Design the moving stem of a finger-operated air valve. All depths run from the front face of the bush it slides in.
1. The bush bore is 4 mm to 18 mm deep, then 4.9 mm, and flares to 6.05 mm over its last millimetre, ending at 29.5 mm. A 5 mm outlet port is centred at 21 mm.
2. At rest the stem shuts off 6.2 bar at the rear end. Pushed in 4 mm, it lets air through to the port, and none may escape forward.
3. A plastic trigger with a 3.5 mm hole, 7 mm deep, goes on the front; at rest its back face stands 4 mm ahead of the bush.
4. A 1.5 mm pin crosses the bush 4.5 mm deep, 2 mm off the axis, and must keep the trigger upright.
5. A spring, 5.5 mm inside, pushes from behind.
6. The air is damp and oily. Yearly need: 1,000.

Damp air rules out plain steel, and the part is all diameters, so it is turned from 303 stainless.

The 7.5 mm head rests on the bush's rear end and is the stop. Just ahead of it a 3.65 mm groove holds an O-ring, which lands on the flare. Everything further forward fits inside the bush, so the stem goes in from behind.

A 2 mm waist, 13.5 mm long, lies under the port when the valve is open and leaves π/4 × (4.9² − 2²) = 16 mm² for the air. The closing force of about 18 N puts only 6 MPa on it. Ahead of the waist the stem is 3.96 mm, with a second O-ring groove that stays inside the 4 mm bore at both ends of travel.

A flat 1.2 mm from the axis runs for 7 mm past the cross pin; that covers the 4 mm stroke with 0.75 mm over at each end. The tip is 3.6 mm, knurled, and presses into the trigger. A 5 mm spigot at the rear centres the spring.

The model, in CadQuery:

```python
"""Valve stem, along z from its front tip, which at rest stands 11 mm ahead of the bush's front face."""

import cadquery as cq

PLAY = 0.04
VALVE_D = 13
# steps (diameter, length)
STEM = [(3.6, 7), (4 - PLAY, 13), (2.3, 1.4), (4 - PLAY, 3.6), (2, 13.5), (4.5, 0.8), (3.65, 1.2), (7.5, 1.5), (5, 1.5)]  # its tip is knurled for the trigger
STEM_FLAT = 1.2
STEM_FLAT_AT = 13.5
STEM_FLAT_L = 7


# The half section of the turned piece
half = cq.Workplane("XZ")
for diameter, length in STEM:
    half = half.hLineTo(diameter / 2).vLine(length)

stem = half.hLineTo(0).close().revolve(360, (0, 0, 0), (0, 1, 0))
stem = stem.cut(
    cq.Workplane("XY", origin=(STEM_FLAT, 0, STEM_FLAT_AT))
    .box(VALVE_D, VALVE_D, STEM_FLAT_L, centered=(False, True, True))
)

result = stem
```
